Design the lower half of a split bearing housing that hangs in a conveyor's trough. It is taken off to renew the bearing shells while the shaft stays in place, and it can be reached only from above.

Datum: the shaft's axis, which lies in the joint. The shells are 52 mm outside, with flanges 40.4 mm apart. The lower shell has a 5.5 mm hole at its lowest point, where something must keep it from turning without going deeper than 2.5 mm. The upper half has ears 14 mm thick. Each has a 9 mm bolt hole 50 mm from the axis and, 13 mm beside it along the shaft, a hole for a 6 mm pin that brings the halves into line.

The cap carries 1.7 kN downward and 2.1 sideways, 3.1 and 4.6 at starting, in sand and grease. 120 a year.

Access from above settles the fastening: the cap's ears are tapped M8 right through, so the bolts go in from above without nuts. At starting each bolt takes 1.55 kN, or 42 N/mm² on its thread, and each pin 2.3 kN sideways, or 81 N/mm² in shear.

The cap is milled from S235 flat bar, which needs no pattern at 120 a year. It is 40 mm long and sits between the shell's flanges with 0.4 mm of play. A half round of 39 mm radius leaves 13 mm of wall round the 52 mm bore. The ears are 14 mm thick and run into it with 8.5 mm fillets.

A blind 5 mm hole, 7.5 deep in the crown, holds a 10 mm spring pin that stands 2.5 mm into the shell.

The bore has to be true across the joint. The two 6 mm pin holes are therefore drilled and reamed through both halves at once, and the halves stay a pair.

The part in OpenSCAD (millimetres):

```openscad
// Hanger cap, drawn upside down: the origin is on the shaft's axis, Z runs along the shaft, and +Y, toward the crown, points down in the conveyor.

$fn = 192;

DRILL_POINT = 140;
SHELL_D = 52;
HANGER_L = 40;
HANGER_W = 124;
HANGER_R = 39;
HANGER_EAR_T = 14;
HANGER_BOLT_X = 50;
HANGER_FILLET = 8.5;
CAP_PIN_D = 6;
CAP_PIN_AT = 13;
DOWEL_D = 5;
DOWEL_L = 10;
DOWEL_PROUD = 2.5;  // its tip stays clear of the journal in a worn-out shell
DOWEL_HOLE_DEPTH = DOWEL_L - DOWEL_PROUD;
eps = 0.01;

// Of a drill's point or a centre hole.
function cone_depth(d, angle) = d / 2 / tan(angle / 2);

// A blind hole below z = 0, with the drill's point.
module drilled_hole(d, depth) {
    rotate_extrude()
        polygon([[0, 0], [d / 2, 0], [d / 2, -depth], [0, -depth - cone_depth(d, DRILL_POINT)]]);
}

// Half of the split housing, above its joint.
module hanger_outline() {
    difference() {
        offset(r = -HANGER_FILLET) offset(delta = HANGER_FILLET)
            union() {
                intersection() {
                    circle(HANGER_R);
                    translate([-HANGER_W / 2, 0]) square(HANGER_W);
                }
                translate([-HANGER_W / 2, 0]) square([HANGER_W, HANGER_EAR_T]);
            }
        circle(SHELL_D / 2);
    }
}

// A hole up through each ear.
module ear_holes(d, z) {
    for (x = [-HANGER_BOLT_X, HANGER_BOLT_X])
        translate([x, -eps, z])
            rotate([-90, 0, 0])
                cylinder(d = d, h = HANGER_EAR_T + 2 * eps);
}

difference() {
    linear_extrude(HANGER_L, center = true) hanger_outline();
    rotate([90, 0, 0]) drilled_hole(DOWEL_D, SHELL_D / 2 + DOWEL_HOLE_DEPTH);
    ear_holes(8, 0);  // M8
    ear_holes(CAP_PIN_D, -CAP_PIN_AT);
}
```
